A frame folds about an upright shaft. This part sits round the shaft at the lower end, between the frame and the lower bearing.

Measure upward from the underside of the frame's low block. The block has a Ø50 mm bore and is 62 mm high. A rubber lip seal for Ø50 mm lies from 92 to 100 mm. The bearing's inner ring, with a 40 mm bore, has its lower face at 102.25 mm. The shaft is Ø39.98 mm down to the block's underside, and threaded M30 × 2 below it. Below the block, a Ø56 mm washer and a nut on the shaft push upward.

The nut must set the bearing through this part, and the frame's 2.1 kN of weight must rest on it. The block also presses sideways with up to 20 kN. It goes in from below, by hand, once the frame is in place. Quantity: 200 a year.

A flanged sleeve does all three jobs. Its body is Ø49.95 mm, which slides through the block by hand and is also what the seal's lip runs on. It is 102.25 mm long, so its top meets the bearing's inner ring when the flange reaches the block. The bore is 40 mm.

The flange, Ø60 × 5 mm, carries the frame and covers the Ø56 washer. As one piece passes the nut's push to the bearing, no shim is needed between.

The sideways 20 kN spreads over 50 × 62 mm: 6.5 MPa. S355 is enough, with a wall of 5 mm. The part is turned from tube, and its outside is ground for the seal and the block. Chamfers of 1 mm at the top and in the bore lead it past the lip and onto the shaft. It is zinc plated.

The part in build123d (millimetres):

```python
"""Low spacer. Slides up through the low block and the seal to the lower cone. The frame stands on its flange, and the nut under that sets the bearings."""

from math import hypot
from build123d import *

PIN_PLAY = 0.05  # off the body's diameter, so that it slides through the block
FOLD_BEARING = dict(bore=40, od=80, t=19.75, b=18, cup=16, roller=9.4, n=17, race=13.86, lean=11.99, apex=-131.03, s=144.39)  # 30208
SLEEVE_Z = 1868
SLEEVE_SEAT = 30
BLOCK_BORE = 50
LOW_BLOCK_Z = 1776
SHAFT_LAND = BLOCK_BORE - PIN_PLAY
LOW_CONE_Z = SLEEVE_Z + SLEEVE_SEAT - FOLD_BEARING["t"]
SPACER_L, SPACER_FLANGE, SPACER_FLANGE_T = LOW_CONE_Z - LOW_BLOCK_Z, 60, 5
UP = (Align.CENTER, Align.CENTER, Align.MIN)
DOWN = (Align.CENTER, Align.CENTER, Align.MAX)


def rims(body, d, z=None):
    """The round edges of that diameter about the z axis, at one height or at all."""
    edges = body.edges().filter_by(GeomType.CIRCLE).filter_by(lambda e: abs(2 * e.radius - d) < 0.01 and hypot(e.arc_center.X, e.arc_center.Y) < 0.01)
    return edges if z is None else edges.filter_by(lambda e: abs(e.arc_center.Z - z) < 0.01)


with BuildPart() as spacer:
    Cylinder(SHAFT_LAND / 2, SPACER_L, align=UP)
    Cylinder(SPACER_FLANGE / 2, SPACER_FLANGE_T, align=DOWN)
    Hole(FOLD_BEARING["bore"] / 2)
    chamfer(rims(spacer, SHAFT_LAND, SPACER_L) + rims(spacer, FOLD_BEARING["bore"]) + rims(spacer, SPACER_FLANGE, -SPACER_FLANGE_T), 1)

result = spacer.part
```
